The driver's camera hangs beside the top of a rover's mast, and needs something to hang from. Use the camera's vertical axis as datum.

The mast's axis is 76 mm to the right. Its top is a flat collar, 42 mm across, with one M6 thread in the centre. The camera weighs 300 g. Its flat top is 106 mm across and has four M3 threads on an 84 mm circle, at 45° to the line to the mast. A 12 g stub aerial hangs 62 mm forward of the camera's axis by an M6 threaded socket, 10 mm long, with a 2 mm nut.

Reckon with 3 g on rough ground. Weight this high up should be kept low. Sun and dust; two a year.

Everything hangs from one level, so a flat plate is enough: 3 mm 6061-T6, laser-cut, with no bends.

At 3 g the camera pulls with 0.3 × 9.81 × 3 = 8.8 N. It acts 55 mm from the collar's edge, so the bending moment is 0.49 N m. The plate there is about 65 mm wide and has a section modulus of 98 mm³, which makes 5 MPa. Strength is plentiful, and metal can go.

A 128 mm disc covers the camera's top. It has a 44 mm hole in the middle and three curved slots between the screws. The fourth place, toward the mast, stays solid, because the load passes there. Beyond the disc a neck about 53 mm wide tapers to a round end, 42 mm across like the collar. A small ear on the disc's front carries the aerial; with 3 mm of plate and the 2 mm nut, its 10 mm thread is long enough.

The model, in CadQuery:

```python
"""Mast plate. Round the camera's axis; the mast stands at -y."""

import math
import cadquery as cq

CLEAR = {3: 3.4, 4: 4.5, 5: 5.5, 6: 6.6, 8: 9}  # clearance holes of metric screws, by thread size
DOME_OFF, DOME_PCD, MAST_PLATE_T, AERIAL_X = 76, 84, 3, 62


def polar(radius, angle, about=(0, 0)):
    return about[0] + radius * math.cos(math.radians(angle)), about[1] + radius * math.sin(math.radians(angle))


def bolt_circle(diameter, count, start=45):
    return [polar(diameter / 2, start + 360 * k / count) for k in range(count)]


def heading(a, b):
    return math.degrees(math.atan2(b[1] - a[1], b[0] - a[0]))


def lug(tip, root):
    """A round-ended lug with its sides tangent to the circles tip and root (x, y, radius)."""
    way = heading(root, tip)
    lean = math.degrees(math.acos((root[2] - tip[2]) / math.dist(root[:2], tip[:2])))
    return (
        cq.Workplane("XY")
        .moveTo(*polar(root[2], way - lean, root))
        .lineTo(*polar(tip[2], way - lean, tip))
        .threePointArc(polar(tip[2], way, tip), polar(tip[2], way + lean, tip))
        .lineTo(*polar(root[2], way + lean, root))
        .close()
        .extrude(MAST_PLATE_T)
    )


def arc_slot(radius, start, sweep, width):
    """A round-ended slot along an arc about the origin."""
    end, middle, r = start + sweep, start + sweep / 2, width / 2
    return (
        cq.Workplane("XY")
        .moveTo(*polar(radius - r, start))
        .threePointArc(polar(radius - r, middle), polar(radius - r, end))
        .threePointArc(polar(r, end + 90, polar(radius, end)), polar(radius + r, end))
        .threePointArc(polar(radius + r, middle), polar(radius + r, start))
        .threePointArc(polar(r, start - 90, polar(radius, start)), polar(radius - r, start))
        .close()
        .extrude(MAST_PLATE_T)
    )


plate = (
    cq.Workplane("XY")
    .circle(64)
    .circle(22)
    .extrude(MAST_PLATE_T)
    .union(lug((0, -DOME_OFF, 21), (0, -20, 36)))
    .union(lug((AERIAL_X, 0, 8), (AERIAL_X - 12, 0, 13)))
)
for start in (-25, 65, 155):
    plate = plate.cut(arc_slot(44, start, 50, 16))

plate = (
    plate.faces(">Z")
    .workplane(origin=(0, 0, 0))
    .pushPoints([(0, -DOME_OFF), (AERIAL_X, 0)])
    .hole(CLEAR[6])
    .faces(">Z")
    .workplane(origin=(0, 0, 0))
    .pushPoints(bolt_circle(DOME_PCD, 4))
    .hole(CLEAR[3])
)

result = plate
```
